Inside a prosthetic hand, the index finger's flat core and a carrier plate sit on one bronze bush, 7 mm across, and swing together. Something must keep their facing sides 5.7 mm apart at the bush. At a second joint 14.5 mm away, other parts already hold the same distance. The drive link passes through this gap, and at the end of opening its edge comes within 6.9 mm of the bush's axis; it must not touch. Both neighbours have round eyes of 12.6 mm diameter here. A 5 kg load pushing sideways on the fingertip, 84 mm out, presses on the spacer with 49 × 69.5 / 14.5 = 235 N. There is no relative rotation. Low mass matters, and sweat gets in. We build 1,200 hands a year, with one in each.

A plain ring is enough, 5.7 mm long to match the second joint, so that the finger stands square to its axle.

The outside is 12.6 mm, the same as the neighbours' eyes. A wider face would steady the finger better, but the link comes to 6.9 mm from the axis, and a 6.3 mm radius leaves it 0.6 mm. The bore is 7.1 mm, so the ring slips over the bush; only its length needs to be accurate.

Inside the 0.3 mm chamfers each face has about 66 mm², so 235 N presses with under 4 MPa. That is far below what aluminium bears, and since nothing turns here, a heavier bearing metal would be wasted. I take 7075-T6, turned from bar and anodised against sweat.

The model, in CadQuery:

```python
"""Hub spacer."""

import cadquery as cq

LEAD_IN = 0.3
BUSH_D = 7
HUB_SPACER = 5.7
EYE = 6.3

result = (
    cq.Workplane("XY")
    .circle(EYE)
    .circle((BUSH_D + 0.1) / 2)
    .extrude(HUB_SPACER)
    .edges("%CIRCLE")
    .chamfer(LEAD_IN)
)
```
